- Bracket under a foot step in the side of a small vehicle; three stand in a row, 90 mm apart.
- Datum: the corner between the frame's upright side plate and the underside of the deck. A weld seam runs along that corner.
- The deck reaches 48 mm out.
- The step's underside lies 36 mm below the deck's underside. The step begins 50 mm out, where its lower edge has an 18 mm chamfer.
- The outer skin's inner face is 116 mm out.
- A battery tunnel lies below, with its top 95 mm under the deck's underside.
- Load: a person's 1,000 N, which may rest on one bracket, as far out as its tip.
- Wet floors, salty air.
- 300 a year.

A flat plate on edge is the cheapest stiff bracket here: laser-cut from 2.66 mm S235, welded to both side plate and deck, and coated with the frame.

It reaches 113 mm out, 3 mm short of the skin, and its foot ends 6 mm above the tunnel. That gives almost 90 mm of height at the side plate. From there the lower edge rises to a tip 12 mm high.

With 1,000 N at the tip, the worst place is 28 mm back, where the plate is 23.5 mm high: 28,000 / (2.66 × 23.5² / 6) = 114 MPa. That is half of the steel's yield.

The top steps down from the deck to the floor of the step. An 8 mm radius eases that inner corner and fits in the step's chamfer. A 6 mm chamfer at the back clears the frame's seam.

The part in FreeCAD (millimetres):

```python
"""Recess knee. x runs outward from the vehicle's middle and y up from the floor, so the corner of side plate and deck lies at (150, 405.46).
The knee is welded into that corner, and clears its seam."""

import math
import FreeCAD as App
import Part
from FreeCAD import Vector

FRAME_Y = 150
FRAME_T, DECK_T, DECK_TOP, DECK_Y = 2.66, 3.04, 408.5, 198
DECK_UNDER = DECK_TOP - DECK_T
RECESS_FLOOR = 383.5
RECESS_T = 14
RECESS_UNDER = RECESS_FLOOR - RECESS_T
KNEE_Y = 263
KNEE_LOW = 316
KNEE_TIP = 12


def outline(*corners):
    """A polygon. A third figure at a corner chamfers it, or rounds it if negative."""
    points = [Vector(c[0], c[1], 0) for c in corners]
    starts, ends, corner_edges = [], [], []
    for i, corner in enumerate(corners):
        p = points[i]
        size = corner[2] if len(corner) == 3 else 0
        back = (points[i - 1] - p).normalize()
        ahead = (points[(i + 1) % len(points)] - p).normalize()
        half = back.getAngle(ahead) / 2
        setback = size if size >= 0 else -size / math.tan(half)
        start, end = p + back * setback, p + ahead * setback
        edge = None
        if size > 0:
            edge = Part.LineSegment(start, end).toShape()
        elif size < 0:
            middle = p + (back + ahead).normalize() * (-size / math.sin(half) + size)
            edge = Part.Arc(start, middle, end).toShape()
        starts.append(start)
        ends.append(end)
        corner_edges.append(edge)

    edges = []
    for i, edge in enumerate(corner_edges):
        edges.append(Part.LineSegment(ends[i - 1], starts[i]).toShape())
        if edge:
            edges.append(edge)
    return Part.Face(Part.Wire(edges))


result = outline((FRAME_Y, KNEE_LOW), (FRAME_Y + KNEE_TIP, KNEE_LOW), (KNEE_Y, RECESS_UNDER - KNEE_TIP, -3), (KNEE_Y, RECESS_UNDER, 1.5), (DECK_Y - 2, RECESS_UNDER, -8),
                 (DECK_Y - 2, DECK_UNDER), (FRAME_Y, DECK_UNDER, 6)).extrude(Vector(0, 0, FRAME_T))
Part.show(result)
```
